- The adjustable front disc of a fog nozzle. Water leaves through the ring gap round it; screwing it in or out by hand sets the flow.
- Datum: the shoulder of the fixed central stem; plus is forwards. Behind it the stem is 21.9 mm across with an O-ring at -7 mm. In front is M14x2 from +3 to +13 mm.
- A fixed sleeve on the stem: 11.4 mm neck from +13 mm, 13.8 mm head from +24.5 to +40 mm, with a detent dimple at +28 mm.
- The barrel's lip ends at +19 mm, 80 mm across, and falls inwards at 40°. A web stands at -16 mm.
- Round the disc slides the shaper, with an 82 mm bore that ends at +19 mm in full fog and at +34 mm in straight stream.
- Ring gap at the rated flow: about 960 mm². One turn in must reduce it; two turns out must pass 6 mm stones. Stops at both ends.
- A ball plunger, M10 x 23 mm, marks the rated flow.
- 12 bar; gloved hands. 1,000 a year.

The gap is set by the rim: 72 mm across and at +21 mm, it stands 4.1 mm from the lip. Behind it the cone rises at 30° against the lip's 40°, so the passage is narrowest at the rim. Two turns out, 4 mm, open it to 7.2 mm. That passes 6 mm stones only near full fog: in straight stream the shaper leaves (82 - 72) / 2 = 5 mm round the disc, and they jam there. So the shaper must be turned back to full fog for flushing, and the nozzle's instructions must say so.

Both stops come from the bore. Its floor is 2 mm in front of the stem's shoulder and meets it after one turn in. A ledge 4 mm behind the sleeve's head meets that after two turns out. The nose ends at -13.5 mm, so it still clears the web by 0.5 mm when screwed in.

At 12 bar the disc takes up to 4.9 kN. Fully out, 5.7 mm of full thread remain, about 20 MPa over π x 14 x 5.7 mm. 6061, turned, milled and hard anodised, is enough.

Two scallops in the front give gloved fingers a hold. A large and a small dot mark more and less flow. The plunger's M10 hole runs in from the side to the dimple.

The part in CadQuery (millimetres):

```python
"""Baffle. z runs forwards along the stem, whose shoulder, the datum, lies at z = 131."""

from math import cos, radians, sin, tan
import cadquery as cq

PITCH = {6: 1, 8: 1.25, 10: 1.5, 12: 1.75, 14: 2, 16: 1.5, 20: 1.5}
TAP_DEPTH = {6: 16, 8: 14, 10: 18, 14: 16}
BAFFLE_ANGLE = 30
BAFFLE_RIM = 152
BAFFLE_HUB = 32
BAFFLE_D, BAFFLE_NOSE, BAFFLE_TOP, SCALLOP_R, SCALLOP_AT, SCALLOP_FLOOR = 72, 117.5, 171, 30, 46, 158
BAFFLE_THREAD, BAFFLE_TRAVEL, FLUSH_TRAVEL = 14, 2, 4  # one turn in: 1,200 L/min; two turns out: a gap of 7 that flushes stones
STEM_BODY = 22
STEM_SHOULDER = 131
STOP_HEAD_ROOM = 14
MARKS, MARK_DEPTH = [((18, 22), 5), ((18, -22), 2)], 4  # place and diameter of the dots that show more and less flow
DETENT_Z = 159
DETENT_TURN = 120
DETENT_THREAD = 10
SLEEVE_HEAD = 155.5


def rod(d, z0, z1, places=((0, 0),)):
    return cq.Workplane("XY", origin=(0, 0, z0)).pushPoints(places).circle(d / 2).extrude(z1 - z0)


def tapped(d, z):
    """A blind tapped hole from z, up, and its deeper core hole."""
    depth = TAP_DEPTH[d]
    return rod(d, z, z + depth).union(rod(core(d), z, z + depth + 3 * PITCH[d]))


def core(d):
    return round(d - PITCH[d] + 0.001, 1)


DETENT = cq.Plane(
    origin=(0, 0, DETENT_Z),
    xDir=(0, 0, 1),
    normal=(cos(radians(DETENT_TURN)), sin(radians(DETENT_TURN)), 0),
)


def baffle_blank():
    r, hub, nose, floor, head = BAFFLE_D / 2, BAFFLE_HUB / 2, STEM_BODY / 2, STEM_SHOULDER + BAFFLE_TRAVEL, SLEEVE_HEAD - FLUSH_TRAVEL
    return (
        cq.Workplane("XZ")
        .moveTo(nose + 0.6, BAFFLE_NOSE)
        .lineTo(hub - 2, BAFFLE_NOSE)
        .lineTo(hub, BAFFLE_NOSE + 4)
        .lineTo(hub, BAFFLE_RIM - (r - hub) * tan(radians(BAFFLE_ANGLE)))
        .lineTo(r, BAFFLE_RIM)
        .lineTo(r, BAFFLE_TOP - 6)
        .radiusArc((r - 2, BAFFLE_TOP - 3.5), -2.5)
        .radiusArc((0, BAFFLE_TOP), -170)
        .lineTo(0, floor)
        .lineTo(nose, floor)
        .lineTo(nose, BAFFLE_NOSE + 1)
        .close()
        .revolve(360, (0, 0, 0), (0, 1, 0))
        .cut(tapped(BAFFLE_THREAD, floor))
        .cut(rod(STOP_HEAD_ROOM, head, BAFFLE_TOP))
    )


baffle = baffle_blank().cut(
    rod(2 * SCALLOP_R, SCALLOP_FLOOR, BAFFLE_TOP, [(SCALLOP_AT, 0), (-SCALLOP_AT, 0)])
)
for place, d in MARKS:
    baffle = baffle.cut(rod(d, BAFFLE_TOP - MARK_DEPTH, BAFFLE_TOP, [place]))
baffle = baffle.cut(cq.Workplane(DETENT).circle(DETENT_THREAD / 2).extrude(BAFFLE_D))

result = baffle
```
